Background: the forearm of a welding robot turns about its own length and carries a bending wrist at its tip. The torch cable runs through it. Distances count forward from the roll drive's output face and sideways from the roll axis. Right and left are as seen from the tip, looking back.

Requirements:
- Roll output: 120 mm across, eight M6 threads on a 58 mm circle. The fixed case behind it is 142 mm across and ends 28 mm back. A cable tube with a 42 mm collar is held on the axis.
- Wrist axis: level, 379 mm forward. The wrist is 84 mm wide, centred.
- Bend reducer: mounting face 53 mm to the right, 60 mm pilot, twelve M3 screws on 74 mm.
- Bend motor: 40 mm square, 100 mm long, lying crosswise 117.5 mm forward and 36 mm up. Its plate is 96 x 46 mm and bears on a face 61 mm to the right, with M4 screws 80 mm apart.
- A plate on the left, at 46 mm, holds the wrist's other bearing. It is fitted after the wrist: four M6 screws 95 and 143 mm forward, at heights -24 and +32 mm, and two 6 mm dowels 90 and 148 mm forward, at +4 mm.
- Belt cover: on the right prong's outer face, 68 mm from the axis. Four M4 screws: 99 mm forward at -12 mm, 254 mm forward at -30 and +50 mm, 415 mm forward at 0.
- Roll zero: a gauge hole on top, 3.5 mm across and 4 mm deep, 21 mm behind the output face.
- 52 N m static bending at the output face from the wrist and its load, 205 N m peak roll torque.
- 60 a year.

A hollow, tapering body with one prong does most of these jobs in a single piece, and sand casting in A356 round one core makes it without costly tooling. The core leaves a 72 mm throat for the cable and a crosswise room for the motor.

The left prong is somebody else's plate, so the wrist can go in sideways; I only mill a flat seat for it, with its threads and dowel holes. The right prong is cast on and 25 mm thick, with 15 mm left behind the reducer's seat. A pocket in its outer face takes out weight and leaves a web of 8 mm at the axis's height, which the draft thins to 6.8 mm at the pocket's upper edge.

At the rear a 3 mm recess centres the casting on the roll output, and a 14 mm web takes the screws. A skirt reaches back 29 mm and laps the fixed case by 1 mm, with 2 mm of air round it, to keep spatter out.

The prong's inner face stays as cast, 43 mm from the axis. That leaves the wrist 1 mm, so first castings must be measured there.

The model, in FreeCAD:

```python
"""Forearm. The origin lies on the roll axis, 186 mm behind the roll drive's output face; forward is -Y, right is +X and up is +Z."""

import math
import FreeCAD as App
import Part
from FreeCAD import Vector

PITCH = {3: 0.5, 4: 0.7, 6: 1}  # coarse threads
CLEAR = {6: 6.6}
LEAD_IN = 0.5
REGISTER = 3
ZERO_MARK = (3.5, 4)  # a hole on each side of a joint's seam: a gauge with two pins drops into both at the axis's zero
SHF_32 = {"flange": 142, "thick": 18, "high": 34}
SHF_17_80 = {"pilot": 60, "case": (74, 12, 3), "tapped": 9}
ROLL_FLANGE = 12
ROLL_OUTPUT = {"hub": 120, "high": SHF_32["high"] + ROLL_FLANGE, "out": (58, 8, 6)}
RUN_OUT = 3
ROLL_TUBE = {"bore": 30, "collar": 42}
TUBE_COLLAR = 4
PULLEY_TEETH = 36
BELT_PITCH = 3
BEND_BELT, SMALL_DECK = 636, 8
BEND_CENTRES = (BEND_BELT - PULLEY_TEETH * BELT_PITCH) / 2


def frame(origin, z, x):
    return App.Placement(Vector(*origin), App.Rotation(x, z.cross(x), z, "ZXY"))


def pos(x, y, z=0):
    return App.Placement(Vector(x, y, z), App.Rotation())


X, Y, Z = Vector(1, 0, 0), Vector(0, 1, 0), Vector(0, 0, 1)
HERE, FLIP, CENTRE = App.Placement(), App.Placement(Vector(), App.Rotation(X, 180)), [(0, 0)]
FOREARM = 565
STOCK, DRAFT = 3, 2  # on machined faces of sand castings
SLOPE = math.tan(math.radians(DRAFT))
ARM_WEB = 14
ROLL_Y = 140
FOREARM_ROWS = [(150, -85, 85, -85, 85, 2, 0), (192, -84, 84, -84, 84, 2, 0), (232, -70, 74, -74, 82, 2.4, 0), (270, -54, 65, -63, 80, 3.5, 0),
                (305, -51, 62, -59, 77, 5, 0), (350, -50, 60, -52, 73, 5, 0)]
FOREARM_ROOM = [(200, -70, 71, -71, 73, 2, 0), (212, -67, 68, -69, 73, 2, 0), (235, -57, 59, -63, 72, 2.4, 0),
                (272, -35, 52, -52, 70, 3, 0), (300, -32, 50, -48, 68, 5, 0), (338, -32, 48, -42, 64, 5, 0)]
THROAT_D, FORK_IN, FORK_OUT, FORK_ROOT, FORK_TIP_R = 72, 43, 68, (305, 22, 62), 50
FORK_MIDDLE, FORK_FACED = 440, (400, 190)
FORK_POCKET, FORK_POCKET_AT = (140, 56, 17), (435, 6)
BEND_X, BEND_RECESS, BEND_MOTOR_UP, BEND_WINDOW = 53, 84, 36, (66, 60)
BEND_MOTOR_OUT = FOREARM - math.sqrt(BEND_CENTRES ** 2 - BEND_MOTOR_UP ** 2)
BEND_MOTOR_ROOM = (36, 102)  # round the motor's encoder: diameter, depth from its face
MOTOR_PLATE_SCREWS = [(-40, 0), (40, 0)]
MOTOR_PLATE_ROOM = (102, 50, 22)
BELT_COVER_SCREWS = [(285, -12), (440, -30), (440, 50), (601, 0)]
SIDE_X = -46
SIDE_ROOT = (305, 4, 50)
SIDE_FACED = (104, 180)
SIDE_SCREWS, SIDE_DOWELS = [(u, z) for u in (281, 329) for z in (-24, 32)], [(276, 4), (334, 4)]
TOOL_DOWEL = (6, 12)
J4_OUT = frame((0, -ROLL_Y, 0), -Y, X)
J5_SEAT = frame((BEND_X, -FOREARM, 0), -X, -Y)
FOREARM_SKIRT = J4_OUT * pos(0, 0, SHF_32["thick"] - 1) * FLIP
J5_MOTOR = frame((BEND_X + SMALL_DECK, -BEND_MOTOR_OUT, BEND_MOTOR_UP), X, Y)
ZERO_MARK_AT = (0, -165, 85)
FORK_FACE, SIDE_FACE = frame((FORK_OUT, 0, 0), -X, -Y), frame((SIDE_X, 0, 0), -X, -Y)  # x forward, y up
FORWARD = frame((0, 0, 0), -Y, X)


def placed(shape, on):
    shape.Placement = on
    return shape


def ring(pcd, count):
    """Points on a bolt circle, straddling the x axis."""
    return [(pcd / 2 * math.cos(a), pcd / 2 * math.sin(a)) for a in (math.radians(180 / count + 360 * k / count) for k in range(count))]


def disc(d, z0, z1, on=HERE, at=CENTRE):
    return [placed(Part.makeCylinder(d / 2, z1 - z0), on * pos(x, y, z0)) for x, y in at]


def drill(on, at, d, depth):
    """Plain holes into the face whose z points out of the metal."""
    return disc(d, -depth, 0, on, at)


def polygon(points):
    return Part.Face(Part.makePolygon(points + points[:1]))


def turned(profile):
    """A solid of revolution about z through (radius, z) points."""
    return polygon([Vector(r, 0, z) for r, z in profile]).revolve(Vector(), Z, 360)


def tap_drill(m):
    return round(m - PITCH[m] + 0.01, 1)


def tap(on, at, m, depth=None):
    """Blind threads, two diameters deep unless stated, drilled some pitches deeper."""
    depth = depth or 2 * m
    core, floor = tap_drill(m), -depth - RUN_OUT * PITCH[m]
    profile = [(0, 0), (m / 2, 0), (m / 2, -depth), (core / 2, -depth), (core / 2, floor), (0, floor)]
    return [placed(turned(profile), on * pos(x, y)) for x, y in at]


def seat(on, d, depth):
    """A bore with its lead-in."""
    return [placed(turned([(0, 0), (d / 2 + LEAD_IN, 0), (d / 2, -LEAD_IN), (d / 2, -depth), (0, -depth)]), on)]


def oblong(on, w, h, depth, r=0):
    """A block on a face, centred in x and y, its upright edges rounded by r."""
    block = Part.makeBox(w, h, depth, Vector(-w / 2, -h / 2, 0))
    if r:
        block = block.makeFillet(r, [e for e in block.Edges if abs(e.CenterOfMass.z - depth / 2) < 1e-6])
    return [placed(block, on)]


def face_off(on, w, h, clear=12):
    return oblong(on, w, h, clear)


def lozenge(a, b):
    """Two circles (x, y, radius) and the tangents between them."""
    along = math.atan2(b[1] - a[1], b[0] - a[0])
    swing = math.acos((a[2] - b[2]) / math.hypot(b[0] - a[0], b[1] - a[1]))

    def rim(c, t):
        return Vector(c[0] + c[2] * math.cos(along + t), c[1] + c[2] * math.sin(along + t), 0)

    edges = [Part.Arc(rim(a, swing), rim(a, math.pi), rim(a, -swing)),
             Part.LineSegment(rim(a, -swing), rim(b, -swing)),
             Part.Arc(rim(b, -swing), rim(b, 0), rim(b, swing)),
             Part.LineSegment(rim(b, swing), rim(a, swing))]
    return Part.Face(Part.Wire([e.toShape() for e in edges]))


def ridge(on, reach):
    """Stock on a face that stands across the parting: it falls away to both sides along x."""
    top = 2 * STOCK
    fall = reach * SLOPE * 0.6
    points = [(0, top), (reach, top - fall), (reach, top + STOCK), (-reach, top + STOCK), (-reach, top - fall)]
    return placed(polygon([Vector(x, -reach, z) for x, z in points]).extrude(Vector(0, 2 * reach, 0)), on)


def spline(points, first, last):
    """A cubic through the points with the given end derivatives; its parameter rises by one from point to point."""
    start, end = points[0] + first * (1 / 3), points[-1] - last * (1 / 3)
    inner = [p * 6 for p in points[1:-1]]
    inner[0] = inner[0] - start * 1.5
    inner[-1] = inner[-1] - end * 1.5
    count = len(inner)
    pivots = [3.5] + [4.0] * (count - 2) + [3.5]
    for k in range(1, count):
        pivots[k] -= 1 / pivots[k - 1]
        inner[k] = inner[k] - inner[k - 1] * (1 / pivots[k - 1])
    inner[-1] = inner[-1] * (1 / pivots[-1])
    for k in range(count - 2, -1, -1):
        inner[k] = (inner[k] - inner[k + 1]) * (1 / pivots[k])
    curve = Part.BSplineCurve()
    curve.buildFromPolesMultsKnots([points[0], start] + inner + [end, points[-1]], [4] + [1] * count + [4],
                                   [float(k) for k in range(count + 2)], False, 3)
    return curve.toShape()


def cross_section(x, y0, y1, z0, z1, n, mid, slope):
    """The outline across the arm, x forward of the origin: y0 to y1 wide at height mid, z0 to z1 high. n: 2 an ellipse, 6 nearly square. Both halves lean in from mid by slope, the draft."""
    y, half, edges = (y0 + y1) / 2, (y1 - y0) / 2, []
    for high in (z1 - mid, z0 - mid):
        lean = min(slope * abs(high), 0.6 * half)
        turns = [k * math.pi / 400 for k in range(401)]
        rise = [abs(math.sin(t)) ** (2 / n) if 0 < k < 400 else 0 for k, t in enumerate(turns)]
        fine = [Vector(y + (half - lean * r) * math.copysign(abs(math.cos(t)) ** (2 / n), math.cos(t)), -x, mid + high * r) for t, r in zip(turns, rise)]
        run = [0]
        for a, b in zip(fine, fine[1:]):
            run.append(run[-1] + (b - a).Length)
        points, i = [fine[0]], 0
        for k in range(1, 12):
            s = run[-1] * k / 12
            while run[i + 1] <= s:
                i += 1
            points.append(fine[i] + (fine[i + 1] - fine[i]) * ((s - run[i]) / (run[i + 1] - run[i])))
        points.append(fine[-1])
        pace = run[-1] / 12 / math.hypot(lean, high)
        edges.append(spline(points, Vector(-lean, 0, high) * pace, Vector(-lean, 0, -high) * pace))
    return Part.Wire(edges)


def rounded(s, depth):
    """Rows that close the end s over depth, flat with an edge of that radius."""
    x, y0, y1, z0, z1, n, mid = s
    out = []
    for f in (0.12, 0.2, 0.3, 0.4, 0.5, 0.6, 0.7, 0.8, 0.87, 0.93, 0.97, 0.99, 1):
        edge = abs(depth) * (1 - f)
        out.append((x + depth * (1 - math.sqrt(1 - f * f)), y0 + edge, y1 - edge, z0 + edge, z1 - edge, n, mid))
    return out


def even(rows):
    """Rows at even steps, on curves that pass through the given ones and never overshoot them: a loft through uneven sections bulges."""
    steps = [math.hypot(b[0] - a[0], max(abs(v - u) for u, v in zip(a[1:5], b[1:5]))) for a, b in zip(rows, rows[1:])]
    rates = [[(v - u) / h for u, v in zip(a, b)] for a, b, h in zip(rows, rows[1:], steps)]
    slopes = [rates[0], *([2 * p * q / (p + q) if p * q > 0 else 0 for p, q in zip(a, b)] for a, b in zip(rates, rates[1:])), rates[-1]]
    out, count = [], min(max(round(sum(steps) / 15), 20), 40)
    for i in range(count):
        s, k = i * sum(steps) / (count - 1), 0
        while k < len(steps) - 1 and s > steps[k]:
            s, k = s - steps[k], k + 1
        t, h = s / steps[k], steps[k]
        out.append([(1 + 2 * t) * (1 - t) ** 2 * a + t * (1 - t) ** 2 * h * p + t * t * (3 - 2 * t) * b + t * t * (t - 1) * h * q
                    for a, b, p, q in zip(rows[k], rows[k + 1], slopes[k], slopes[k + 1])])
    return out


def sculpt(rows, end=0):
    """A smooth solid along the arm through rows (x, y0, y1, z0, z1, n, mid). end: the depth that closes the far end."""
    if end:
        rows = rows[:-1] + rounded(rows[-1], -end)[::-1]
    rows = even(rows)
    near = [(rows[max(k - 1, 0)], rows[min(k + 1, len(rows) - 1)]) for k in range(len(rows))]
    steep = [min(math.hypot(1, max(abs(b[1] - a[1]), abs(b[2] - a[2])) / (b[0] - a[0])), 4) for a, b in near]
    return Part.makeLoft([cross_section(*r, SLOPE * s) for r, s in zip(rows, steep)], True, False, False, 8)


def fork_outline():
    return lozenge(FORK_ROOT, (FOREARM, 0, FORK_TIP_R))


def forearm_skin():
    skin = sculpt(FOREARM_ROWS, end=10)
    skin = skin.cut(ridge(frame((0, 2 * STOCK + 1 - FOREARM_ROWS[-1][0], 0), -Y, Z), 100))
    # the prong that carries the bend drive, its sides drafted from the parting
    prong = placed(fork_outline().extrude(Vector(0, 0, FORK_OUT)), FORK_FACE * pos(0, 0, -2 * STOCK))
    inner, outer, far = FORK_IN, FORK_OUT + 5, 100
    sides = [(inner, 0), (inner + far * SLOPE, -far), (outer - far * SLOPE, -far), (outer, 0), (outer - far * SLOPE, far), (inner + far * SLOPE, far)]
    prong = prong.common(polygon([Vector(x, 0, z) for x, z in sides]).extrude(Vector(0, -2 * FOREARM, 0)))
    return skin.fuse(prong).removeSplitter()


def forearm_core(print_length=0):
    core = sculpt(FOREARM_ROOM)
    for part in (disc(THROAT_D, FOREARM_ROOM[1][0], FOREARM_ROWS[-1][0] + print_length, FORWARD)
                 + disc(ROLL_TUBE["bore"] - 4, FOREARM_ROWS[0][0] - print_length, FOREARM_ROOM[1][0], FORWARD)
                 + disc(BEND_MOTOR_ROOM[0], -BEND_MOTOR_ROOM[1], -BEND_WINDOW[1], J5_MOTOR)):
        core = core.fuse(part)
    return core.removeSplitter()


roll_face = J4_OUT * pos(0, 0, ROLL_OUTPUT["high"] - REGISTER) * FLIP  # looks at the reducer
through = REGISTER + ARM_WEB
pcd, count, screw = ROLL_OUTPUT["out"]
case_pcd, case_count, case_screw = SHF_17_80["case"]

cuts = [
    face_off(FOREARM_SKIRT, 190, 190),
    disc(SHF_32["flange"] + 4, 0, ROLL_OUTPUT["high"], roll_face),
    seat(roll_face, ROLL_OUTPUT["hub"], REGISTER),
    drill(roll_face, ring(pcd, count), CLEAR[screw], through),
    seat(roll_face * pos(0, 0, -REGISTER), ROLL_TUBE["collar"], TUBE_COLLAR),
    drill(roll_face, CENTRE, ROLL_TUBE["bore"], through),
    face_off(FORK_FACE * pos(FORK_MIDDLE, 0) * FLIP, *FORK_FACED),
    oblong(FORK_FACE * pos(*FORK_POCKET_AT), *FORK_POCKET, FORK_POCKET[1] / 2 - 2),
    oblong(J5_MOTOR, *MOTOR_PLATE_ROOM[:2], 12, MOTOR_PLATE_ROOM[2]),
    disc(BEND_WINDOW[0], -BEND_WINDOW[1], 12, J5_MOTOR),
    tap(J5_MOTOR, MOTOR_PLATE_SCREWS, 4, 7),
    tap(FORK_FACE * FLIP, [(u, -z) for u, z in BELT_COVER_SCREWS], 4),
    disc(BEND_RECESS, 0, 20, J5_SEAT),
    seat(J5_SEAT, SHF_17_80["pilot"], 20),
    tap(J5_SEAT, ring(case_pcd, case_count), case_screw, SHF_17_80["tapped"]),
    face_off(SIDE_FACE * pos(SIDE_ROOT[0], 0), *SIDE_FACED, 30),
    tap(SIDE_FACE, SIDE_SCREWS, 6, 10),
    drill(SIDE_FACE, SIDE_DOWELS, TOOL_DOWEL[0], TOOL_DOWEL[1] / 2 + 1),
    disc(ZERO_MARK[0], -ZERO_MARK[1], STOCK, pos(*ZERO_MARK_AT)),
]

forearm = forearm_skin().cut(forearm_core(1))
for tools in cuts:
    for tool in tools:
        forearm = forearm.cut(tool)

result = forearm.removeSplitter()
Part.show(result)
```
